Our delivery drone has no legs. It sets down on two pads under its pod, and this is the main one, 100 a year.

Take as datum the point of the keel under the centre of gravity. The aircraft weighs up to 18.4 kg, and its centre of gravity stands up to 270 mm above ground. It must not tip on a slope of 8 degrees.

The pod's underside is an ellipse in section, 220 wide and 270 high, and the keel is straight from 240 mm ahead of the datum to 180 mm behind. A second pad, 60 mm wide, begins 181 mm behind. Two drain holes, 100 mm behind and 14 mm off centre, must stay open. So must two of 4 mm in the nose cowl, 241 mm ahead and 14 mm off centre. The cowl's rear edge is 220 mm ahead; it comes off forward to change the batteries, so the pad may be glued only to the shell behind it. The keel should ride 6 mm above ground.

Allow for landings at three times the weight, on wet concrete, grit and grass. Whatever sticks out sideways costs drag.

Two needs pull apart: width for the slope and slimness for the air. So the strip is a wedge. It starts 60 mm wide at the front and reaches 100 mm at its rear end, 20 mm behind the datum. Under the centre of gravity that gives about 48 mm each side, and atan(48 / 270) is about 10 degrees. The reserve is for what the pad gives: its edges reach some 22 mm past the belly's support and will bend, so the slope has to be tested.

It is 238 mm long and stops well ahead of the rear drains. Its front end lies 218 mm ahead of the datum, 2 mm behind the nose cowl's edge. Started 22 mm further forward, it would run 20 mm under the cowl, where glue would lock the cowl on, and cover 1 mm of each 4 mm drain there. At three times the weight, 543 N on the 53 x 238 mm that backs onto the belly is 43 kPa, which dense EPP foam takes and springs back from. A hard skid would pass the shock into the pod.

The sheet is 10 mm thick. A hollow of 91 mm radius in its back fits the belly closely and leaves 6 mm under the keel, so glue holds it over a seat some 53 mm wide.

A router cuts outline and hollow from sheet. Corners of 10 mm radius are less likely to catch and peel.

The model, in FreeCAD:

```python
"""Long belly strip.

x runs aft from the strip's front end, z up from the ground; the brief's datum is at x = 218, z = 6.
POD_NOSE, POD_TAIL and STRIPS count x from the wing's root leading edge instead, which puts the datum at x = 120.
"""

import math

import FreeCAD as App
import Part
from FreeCAD import Vector

POD_NOSE, POD_TAIL, POD_NOSE_Z, POD_TAIL_Z, POD_BOTTOM, POD_TOP = -374, 777, 123, 146, 6, 276
POD_HALF = 110
POD_RUNS = {"top": (414, 437, 2.6), "bottom": (250, 477, 2.9), "side": (340, 447, 2.6)}  # length of the nose's ellipse, length and power of the tail's curve
STRIPS, STRIP_T = ((-98, 140), (301, 406)), 10  # the long one starts 2 behind the nose cowl, which must come off
STRIP_WIDTHS, STRIP_R = ((60, 100), (60, 60)), 10  # at front and rear: widest under the centre of gravity, to stand on a slope of 10 degrees


def shifted(points, by):
    """A line of points, moved to its right."""
    out = []
    for k, (x, z) in enumerate(points):
        (xa, za), (xb, zb) = points[max(k - 1, 0)], points[min(k + 1, len(points) - 1)]
        step = math.hypot(xb - xa, zb - za)
        out.append((x + by * (zb - za) / step, z - by * (xb - xa) / step))
    return out


def pod_line(name, inset):
    """The pod's back, belly or flank: an elliptic nose, a straight, and a pointed tail."""
    nose, tail, power = POD_RUNS[name]
    front, full, rear = {"top": (POD_NOSE_Z, POD_TOP, POD_TAIL_Z), "bottom": (POD_NOSE_Z, POD_BOTTOM, POD_TAIL_Z), "side": (0, POD_HALF, 0)}[name]
    turns = [k * math.pi / 600 for k in range(301)]
    points = [(POD_NOSE + nose * (1 - math.cos(t)), front + (full - front) * math.sin(t)) for t in turns]
    points += [(POD_TAIL - tail * (1 - k / 300), full + (rear - full) * (k / 300) ** power) for k in range(301)]
    return shifted(points, -inset if name == "bottom" else inset)


def pod_at(x, inset=0.0):
    """Middle height, half height and half width of the pod's elliptic section."""
    def line_at(name):
        line = pod_line(name, inset)
        (xa, va), (xb, vb) = next(pair for pair in zip(line, line[1:]) if pair[1][0] >= x)
        return va + (vb - va) * (x - xa) / (xb - xa)

    top, bottom = line_at("top"), line_at("bottom")
    return (top + bottom) / 2, (top - bottom) / 2, line_at("side")


def pod_y(x, z, inset=0.0):
    middle, high, wide = pod_at(x, inset)
    return wide * math.sqrt(max(1 - ((z - middle) / high) ** 2, 0))


def belly_radius():
    """Of the arc that meets the belly at its keel and at both edges of a strip's seat."""
    rise = STRIP_T - POD_BOTTOM
    return math.ceil((pod_y(STRIPS[0][1], STRIP_T) ** 2 + rise**2) / (2 * rise))


def strip_outline(k):
    length, (front, rear) = STRIPS[k][1] - STRIPS[k][0], STRIP_WIDTHS[k]
    corners = [(0, -front / 2), (length, -rear / 2), (length, rear / 2), (0, front / 2)]
    points = [Vector(x, y, 0) for x, y in corners]
    return Part.Face(Part.makePolygon(points + points[:1]))


k = 0

part = strip_outline(k).extrude(Vector(0, 0, STRIP_T))
upright = [e for e in part.Edges if abs(e.CenterOfMass.z - STRIP_T / 2) < 0.001]
part = part.makeFillet(STRIP_R, upright)

radius = belly_radius()
belly = Part.makeCylinder(radius, STRIPS[k][1] - STRIPS[k][0] + 2, Vector(-1, 0, POD_BOTTOM + radius), Vector(1, 0, 0))

result = part.cut(belly)
Part.show(result)
```
